- Drives two gripper fingers in opposite directions, each on its own rack.
- Datum: the back face of the gripper's housing, z forward along the servo shaft.
- Shaft: 6 mm, with a flat 0.5 mm deep from z = 3 mm.
- Racks: module 1, 20°, one on each side, pitch lines 8 mm from the axis, at z = 13.95 to 23.95 mm. A cover plate lies at z = 24.
- The servo goes in from behind with the pinion already on its shaft, through a 20 mm bore.
- Torque: 1.2 Nm rated, 2 Nm peak, reversing at every pick. Each rack travels 35 mm.
- Light grease, indoors. 200 a year.

The racks set the pitch radius at 8 mm, so module 1 gives 16 teeth. The tips are 18 mm across and pass the 20 mm bore with 1 mm all round. A 35 mm stroke takes about 250°, less than one turn.

At 2 Nm each rack sees 2 / 0.008 / 2 = 125 N. With 10 mm wide teeth and a form factor near 0.3, the root stress is about 42 MPa, which C45 carries unhardened. The blank is turned and reamed, the teeth are hobbed, and the part is blackened.

The hub is 13 mm across, just under the tooth roots at 13.5 mm, so the hob runs out over it freely. It has room for an M4 set screw at z = 8, which bears on the shaft's flat.

The teeth end at z = 23.5, half a millimetre short of the cover. The set screw is the weak point under reversing load; it needs thread lock and an endurance test.

The model, in FreeCAD:

```python
"""Pinion."""

import math
import FreeCAD as App
import Part
from FreeCAD import Vector

LEAD = 0.3
GRIP_HEAD = (56, 116, 24)
MODULE, PINION_TEETH, PINION_BORE, RACK, BACKLASH = 1, 16, 6, (10, 64, 10), 0.08

RACK_FLOOR = GRIP_HEAD[2] - RACK[2] - 0.1
PINION_HUB = (3, RACK_FLOOR - 0.4, GRIP_HEAD[2] - 0.5)  # the hub's end, the teeth's start and end


def pinion_section():
    z0, z1, z2 = PINION_HUB
    r, hub = MODULE * (PINION_TEETH / 2 + 1), MODULE * (PINION_TEETH / 2 - 1.5)
    corners = [
        (PINION_BORE / 2, z0),
        (hub - LEAD, z0),
        (hub, z0 + LEAD),
        (hub, z1),
        (r, z1),
        (r, z2),
        (PINION_BORE / 2, z2),
        (PINION_BORE / 2, z0),
    ]
    return Part.Face(Part.makePolygon([Vector(x, 0, z) for x, z in corners]))


def tooth_gap():
    """The gap between two involute teeth, about the x axis."""
    pitch = MODULE * PINION_TEETH / 2
    base, root = pitch * math.cos(math.radians(20)), pitch - 1.25 * MODULE
    involute = lambda r: math.sqrt((r / base) ** 2 - 1) - math.acos(base / r)
    half = lambda r: (math.pi * MODULE / 2 + BACKLASH) / (2 * pitch) + involute(r) - involute(pitch)
    radii = [base + (pitch + 1.2 * MODULE - base) * k / 4 for k in range(5)]
    flank = [Vector(r * math.cos(half(r)), r * math.sin(half(r)), 0) for r in radii]
    other = [Vector(p.x, -p.y, 0) for p in flank]
    foot = Vector(root * math.cos(half(base)), root * math.sin(half(base)), 0)

    flank_curve, other_curve = Part.BSplineCurve(), Part.BSplineCurve()
    flank_curve.interpolate(flank)
    other_curve.interpolate(other)
    edges = [
        flank_curve.toShape(),
        Part.LineSegment(flank[-1], other[-1]).toShape(),
        other_curve.toShape(),
        Part.LineSegment(other[0], Vector(foot.x, -foot.y, 0)).toShape(),
        Part.LineSegment(Vector(foot.x, -foot.y, 0), foot).toShape(),
        Part.LineSegment(foot, flank[0]).toShape(),
    ]
    return Part.Face(Part.Wire(edges))


def pinion_screw(d, depth):
    """The screw's hole, from its floor to 1 mm outside the hub."""
    hub = MODULE * (PINION_TEETH - 3) / 2
    return Part.makeCylinder(d / 2, depth + 1, Vector(hub - depth, 0, 8), Vector(1, 0, 0))


part = pinion_section().revolve(Vector(0, 0, 0), Vector(0, 0, 1), 360)

gap = tooth_gap().extrude(Vector(0, 0, RACK[2])).translated(Vector(0, 0, PINION_HUB[1]))
gaps = [gap.rotated(Vector(0, 0, 0), Vector(0, 0, 1), 360 / PINION_TEETH * k) for k in range(PINION_TEETH)]
part = part.cut(gaps)
part = part.cut(pinion_screw(4, 5))

result = part
Part.show(result)
```
